- Sits between a drone's battery and its tray, and keeps the battery from rattling.
- Datum: the battery post's axis and the top of the tray floor.
- Tray floor: air slots lie inside radius 35.4 mm and outside radius 52.4 mm. Between them sit four countersunk M3 screws at radius 42.4 mm, 90° apart, 6.8 mm across at the surface, and four 6 mm holes at radius 45 mm, midway between the screws.
- Battery: flat underside 1.4 mm above the floor once it is screwed down. About 2.5 kg, so 74 N in a 3 g landing.
- It is taken out and put back before each flight.
- Dry inside the body, but warm from the cells.
- 50 a year.

The pad must always push back, so that the battery never lifts off it. It is laser-cut from 2 mm extra-soft closed-cell silicone foam, which the seated battery squeezes to 1.4 mm, by 30%.

- The ring is 102.9 mm outside and 72.9 mm inside. That is 15 mm wide and leaves about 1 mm to the air slots on both sides, so it blocks none of them.
- Its area is about 4,000 mm². The foam presses with 50 kPa at a third's squeeze, so the pad pushes with somewhat under 200 N, more than the 74 N of a hard landing.
- Four 6.8 mm holes clear the screw heads, so the tray can be unscrewed with the pad in place.
- It is glued to the tray and stays there when the battery comes out.

CAD program (FreeCAD, mm):

```python
"""Battery pad."""

import math
import FreeCAD as App
import Part
from FreeCAD import Vector

M3_SINK = 6.8
PAD_T = 2
POST_SQUARE = 60  # the tray's four M3 screws stand on a 60 mm square
POST_R = POST_SQUARE / math.sqrt(2)


def polar(r, angle):
    return r * math.cos(math.radians(angle)), r * math.sin(math.radians(angle))


POSTS = [Vector(*polar(POST_R, angle), 0) for angle in (0, 90, 180, 270)]

pad = Part.makeCylinder(POST_R + 9, PAD_T)
holes = [Part.makeCylinder(POST_R - 6, PAD_T)]
holes += [Part.makeCylinder(M3_SINK / 2, PAD_T, post) for post in POSTS]
pad = pad.cut(holes)

result = pad
Part.show(result)
```
